Each end of a 1:80 model van needs a gable and corner strips over its boards, 300 a year. Measured from the centre line and the body's lower edge, the boarded end is 24 mm wide. On each side of it the cut edges of the side skins lie in the same plane, out to 13 mm, and must be covered. The roof's underside is an arc of 32.5 mm radius with its crown 28.6 mm up. Two end posts, 1.0 mm wide and 4.8 mm from the centre line, stand on the boards and will be cut to step over the gable. Bolt heads on the boards 10.6 mm out must stay in view. A trim under the roof's end is glued against the gable's upper edge.

The piece covers a joint and adds relief but carries nothing, so it is 0.3 mm card, 24 mm at full size. The laser engraves it and cuts the whole frame in one, which keeps both corner strips parallel and at the right distance.

Outside it is 26 mm wide, flush with the sides. The strips are 1.4 mm wide: 1.0 mm hides the edges of the side skins and 0.4 mm laps onto the boarded end. Their inner edges are 11.6 mm out, clear of the bolt heads.

The gable starts 24.9 mm up and follows the roof's arc. It is 3.7 mm high in the middle and 1.0 mm at the corners, and it gives the trim a flat face to sit on. Bolted gussets are engraved in its corners, only 0.075 mm deep, because the card is so thin. The legs are floppy until the piece is glued down.

The part in CadQuery (millimetres):

```python
"""End framing. Gable and corner strips.

Y is the height over the table that the van stands on; the body's lower edge is at Y = 10.8.
"""

import math

import cadquery as cq

THIN = 0.3
GROOVE_W, BOLT_D = 0.3, 0.4  # the laser's engraved line comes out twice as wide as its 0.15 kerf
WIDTH = 26
BOTTOM = 10.8
SIDE_Y = WIDTH / 2
ROOF_R = 32.5
CROWN = 39.4
BAY_TOP = 35.7
STRIP_W = 1.4
GUSSET_Y, GUSSET_TOP, GUSSET_BOLTS = (8, 11.2), 36.8, ((8.6, 36.2), (9.5, 36.2))

EAVES = CROWN - ROOF_R + math.sqrt(ROOF_R**2 - SIDE_Y**2)

framing = (
    cq.Workplane("XY")
    .moveTo(-SIDE_Y, BOTTOM)
    .lineTo(-SIDE_Y, EAVES)
    .threePointArc((0, CROWN), (SIDE_Y, EAVES))
    .lineTo(SIDE_Y, BOTTOM)
    .lineTo(SIDE_Y - STRIP_W, BOTTOM)
    .lineTo(SIDE_Y - STRIP_W, BAY_TOP)
    .lineTo(STRIP_W - SIDE_Y, BAY_TOP)
    .lineTo(STRIP_W - SIDE_Y, BOTTOM)
    .close()
    .extrude(THIN)
)

# The bolted gussets in the gable's corners
half = GROOVE_W / 2
gussets = (
    cq.Workplane("XY", origin=(0, 0, THIN))
    .polyline([
        (GUSSET_Y[0] - half, BAY_TOP),
        (GUSSET_Y[0] - half, GUSSET_TOP + half),
        (GUSSET_Y[1], GUSSET_TOP + half),
        (GUSSET_Y[1], GUSSET_TOP - half),
        (GUSSET_Y[0] + half, GUSSET_TOP - half),
        (GUSSET_Y[0] + half, BAY_TOP),
    ])
    .close()
    .pushPoints(GUSSET_BOLTS)
    .circle(BOLT_D / 2)
    .extrude(-min(THIN / 4, 0.3))
)

result = framing.cut(gussets).cut(gussets.mirror("YZ"))
```
